- Bulkhead inside a drone's conical arm of welded 5052 sheet. It carries the motor's inverter and makes all cooling air pass through it.
- Datum: arm axis, on the face toward the hub; y is up.
- Arm bore: 187.2 mm at the datum, narrowing by 0.068 mm per mm toward the tip.
- Inverter: 0.75 kg, flange 134 × 70 mm, on the hub side. M4 screws at (±61, ±26). It blows through two openings of 15 × 56 mm at (±42, 0).
- A cable conduit, 21.2 mm outside, passes at (0, −62), rising toward the tip at 1.8° to the arm axis, and is held here.
- Shaken by a rotor at up to 33 turns a second; damp air.
- 120 a year.

Air must not slip round the inverter, so this is a closed disc rather than a ring. Its diameter is 186.8 mm, which just enters the arm's bore and leaves a gap small enough to weld. 5052 sheet matches the arm and welds well to it.

The thickness is 5 mm because the four M4 screws thread straight into it. That gives seven turns of thread, and no nuts are needed on a side that nobody can reach once the arm is closed.

Two slots of 15 × 56 mm with 3 mm corners match the inverter's air openings. The conduit's hole is 21.7 mm, leaving 0.25 mm a side for glue, or 0.17 mm where the conduit's slope brings it closest to the edge. The glue also seals it. Everything is a flat laser cut, followed by tapping.

The part in FreeCAD (millimetres):

```python
"""Inverter rib. Carries the inverter, and shuts the arm so that all air from hub to tip passes its fins"""

import math
import FreeCAD as App
import Part
from FreeCAD import Vector

ARM_R, ARM_TAPER = 125, 0.034   # radius of the cone at the hub's centre, and its loss a millimetre
ARM_WALL = 1.5
INVERTER_RIB_AT, INVERTER_RIB_T = 880, 5
CONDUIT_DROP = 62
CONDUIT_SLOPE = 1.8
CONDUIT_HOLE = 21.7
INVERTER_HOLES = [(x, y) for x in (-61, 61) for y in (-26, 26)]
DUCT, DUCTS_AT = (15, 56, 3), [(-42, 0), (42, 0)]   # the inverter's fans blow through its base


def arm_radius(along):
    return ARM_R - ARM_TAPER * along


def holes(places, diameter):
    """Holes through."""
    return [Part.makeCylinder(diameter / 2, 600, Vector(x, y, -300)) for x, y in places]


def rib_radius(at, thickness):
    return round(arm_radius(at + thickness) - ARM_WALL - 0.05, 1)


def conduit_at(along):
    return 0, (along - INVERTER_RIB_AT) * math.tan(math.radians(CONDUIT_SLOPE)) - CONDUIT_DROP


def ducts():
    width, length, corner = DUCT
    windows = []
    for x, y in DUCTS_AT:
        window = Part.makeBox(width, length, 200, Vector(x - width / 2, y - length / 2, -100))
        upright = [e for e in window.Edges if e.BoundBox.ZLength > 1]
        windows.append(window.makeFillet(corner, upright))
    return windows


rib = Part.makeCylinder(rib_radius(INVERTER_RIB_AT, INVERTER_RIB_T), INVERTER_RIB_T)
rib = rib.cut(holes([conduit_at(INVERTER_RIB_AT + INVERTER_RIB_T / 2)], CONDUIT_HOLE))
rib = rib.cut(ducts())
rib = rib.cut(holes(INVERTER_HOLES, 4))

result = rib
Part.show(result)
```
